We need the wearing part of a pool robot's brush. It scrubs tiles and liners without scratching, and owners replace it by hand with the roller left in place. Four per robot, 120,000 a year.

Datum is the roller's axis, 41.8 mm above the pool floor. Each piece covers 63.5 mm of a roller 34 mm across with two flats 31 mm apart. In one flat stand three studs, 3.6 mm thick and 16 mm apart, the middle one at half length. Their necks reach radius 19.5 and their heads are 3.9 across. The chassis roof lies 46.2 mm above the axis, but ends 28 mm behind it. The chassis wall under that roof stands 47.9 mm behind the axis.

The roller turns at 117 rpm and sweeps dirt back to the intake. Keep the drag even, because the same small motor also drives the track. Chlorine, sand, 10 to 35 °C.

To go on with the roller in place, the piece must open. It is a sleeve of soft TPE, slit along one side. The slit's two edges mesh as tabs, and each tab has a 3.2 mm hole that stretches over a 3.6 mm stud.

The sleeve is 39 mm across, which leaves 2.5 mm over the roller's round sides and 4 mm over its flats. The flats carry the torque.

Fifteen blades, 2 mm thick, stand at sixteen pitches; the sixteenth is left free for the seam. They reach radius 45, so they bend by 3.2 mm on the floor, and clear the chassis wall behind them by 2.9 mm and the roof's edge by 9 mm. Each has its full height over about 31 mm only, and the next is shifted by 8.8 mm in a cycle of four. So no row drags over its whole length at once.

CAD program (build123d, mm):

```python
"""Brush sleeve. Soft blades, each row a step further along than the last. It opens along its seam and wraps round the roller, so it is changed without tools."""

import math
from build123d import *

DRAFT = 1.0
FAR = 240  # beyond the robot
BRUSH_R, BLADES, BLADE_L, BLADE_T, BLADE_STEPS = 45, 16, 36, 2, 4  # the blades reach 3 below the tracks and bend on the floor
SLEEVE_L = 63.5
SLEEVE_D = 39
STUDS, STUD_D, TAB_REACH, SLEEVE_SLIT = (-16, 0, 16), 3.6, 4.6, 1  # the roller's studs along each sleeve, and the tabs that button onto them
ROLLER_D = 34
ROLLER_FLATS = 31


def point(axis, u, v, w):
    return Vector(*{"x": (w, u, v), "y": (u, w, v), "z": (u, v, w)}[axis])


def lean(depth, draft=DRAFT):
    """How far a drafted face moves over that depth."""
    return abs(depth) * math.tan(math.radians(draft))


def rect(u0, u1, v0, v1, r=0):
    return [(u0, v0, r), (u1, v0, r), (u1, v1, r), (u0, v1, r)]


def plate(centre, width, height, r=0):
    return rect(centre[0] - width / 2, centre[0] + width / 2, centre[1] - height / 2, centre[1] + height / 2, r)


def legs(corners):
    """Each corner with its radius and the ways to its two neighbours."""
    spots = [Vector(*c[:2]) for c in corners]
    return [(p, c[2] if len(c) > 2 else 0, (spots[k - 1] - p).normalized(), (spots[(k + 1) % len(spots)] - p).normalized()) for k, (p, c) in enumerate(zip(spots, corners))]


def inset(corners, by):
    """The outline moved inward, with its radii."""
    sense = math.copysign(1, sum(a[0] * b[1] - b[0] * a[1] for a, b in zip(corners, [*corners[1:], corners[0]])))
    moved = []
    for p, r, back, on in legs(corners):
        n0, n1 = Vector(back.Y, -back.X) * sense, Vector(-on.Y, on.X) * sense
        q = p + (n0 + n1) * (by / (1 + n0.dot(n1)))
        moved.append((q.X, q.Y, r and max(r - by * math.copysign(1, on.cross(back).Z * sense), 0.2)))
    return moved


def outline(corners, w=0, axis="z"):
    runs = []
    for p, r, back, on in legs(corners):
        half = math.radians(back.get_angle(on)) / 2
        run = [p + back * (r / math.tan(half)), p + (back + on).normalized() * (r / math.sin(half) - r), p + on * (r / math.tan(half))] if r else [p]
        runs.append([point(axis, q.X, q.Y, w) for q in run])
    edges = []
    for run, after in zip(runs, [*runs[1:], runs[0]]):
        if len(run) == 3:
            edges.append(Edge.make_three_point_arc(*run))
        edges.append(Edge.make_line(run[-1], after[0]))
    return Wire(edges)


def prism(corners, w0, w1, draft=DRAFT, axis="z"):
    """The outline extruded from w0 to w1, narrowing by the draft."""
    if not draft:
        return Solid.extrude(Face(outline(corners, w0, axis)), point(axis, 0, 0, w1 - w0))
    return Solid.make_loft([outline(corners, w0, axis), outline(inset(corners, lean(w1 - w0, draft)), w1, axis)], ruled=True)


def through(corners, axis, w0=-FAR, w1=FAR):
    return prism(corners, w0, w1, 0, axis)


def spun(section, centre=(0, 0), axis="z"):
    """The outline (radius, w) revolved about the axis through centre."""
    flat = Plane(point(axis, *centre, 0), x_dir=point(axis, 1, 0, 0), z_dir=point(axis, 1, 0, 0).cross(point(axis, 0, 0, 1)))
    return Solid.revolve(flat * Face(outline(section)), 360, Axis(flat.origin, point(axis, 0, 0, 1)))


def rod(d, centre, w0, w1, draft=DRAFT, axis="z"):
    """A boss or core pin, d across at w0."""
    return spun([(0, w0), (d / 2, w0), (d / 2 - lean(w1 - w0, draft), w1), (0, w1)], centre, axis)


def cut(*tools):
    add(list(tools), mode=Mode.SUBTRACT)


def common(shape, *others):
    for other in others:
        shape = Part(shape.intersect(other).solids())
    return shape


def without(shape, *tools):
    return Part(shape.cut(*tools).solids())


def sleeve_seam():
    """Between the sleeve's two ends, whose tabs mesh, and the hole in each tab, which is stretched over its stud."""
    half, reach, step = SLEEVE_L / 2 + 1, TAB_REACH, (STUDS[1] - STUDS[0]) / 2
    line = [(reach, -half), (reach, -step), (-reach, -step), (-reach, step), (reach, step), (reach, half)]
    ends = [*line, (-9, half), (-9, -half)]
    span = (ROLLER_FLATS / 2 - 1, SLEEVE_D / 2 + 1)
    slit = without(through(inset(ends, -SLEEVE_SLIT / 2), "y", *span), through(inset(ends, SLEEVE_SLIT / 2), "y", *span))
    return [common(slit, through(plate((0, 0), 14, SLEEVE_L), "y")), *[rod(STUD_D - 0.4, (0, z), *span, 0, "y") for z in STUDS]]


def roller_section(z0, z1, less):
    return common(rod(ROLLER_D - less, (0, 0), z0, z1, 0), through(plate((0, 0), 50, ROLLER_FLATS - less), "z", z0, z1))


r, half, step = SLEEVE_D / 2, SLEEVE_L / 2, (SLEEVE_L - BLADE_L - 1) / (BLADE_STEPS - 1)
with BuildPart() as sleeve:
    add(rod(SLEEVE_D, (0, 0), -half, half, 0))
    for row in [row for row in range(BLADES) if row != BLADES / 4]:
        z = -half + 0.5 + step * (row % BLADE_STEPS)
        blade = [(r - 1, -half), (r + 5, -half), *[(r + 5, z - 2)] * (row % BLADE_STEPS > 0), (BRUSH_R, z + 1, 1.5), (BRUSH_R, z + BLADE_L - 1, 1.5), *[(r + 5, z + BLADE_L + 2)] * (row % BLADE_STEPS < BLADE_STEPS - 1), (r + 5, half), (r - 1, half)]
        add(through(blade, "y", -BLADE_T / 2, BLADE_T / 2).rotate(Axis.Z, 360 * row / BLADES))
    cut(roller_section(-half, half, 0), *sleeve_seam())

result = sleeve.part
```
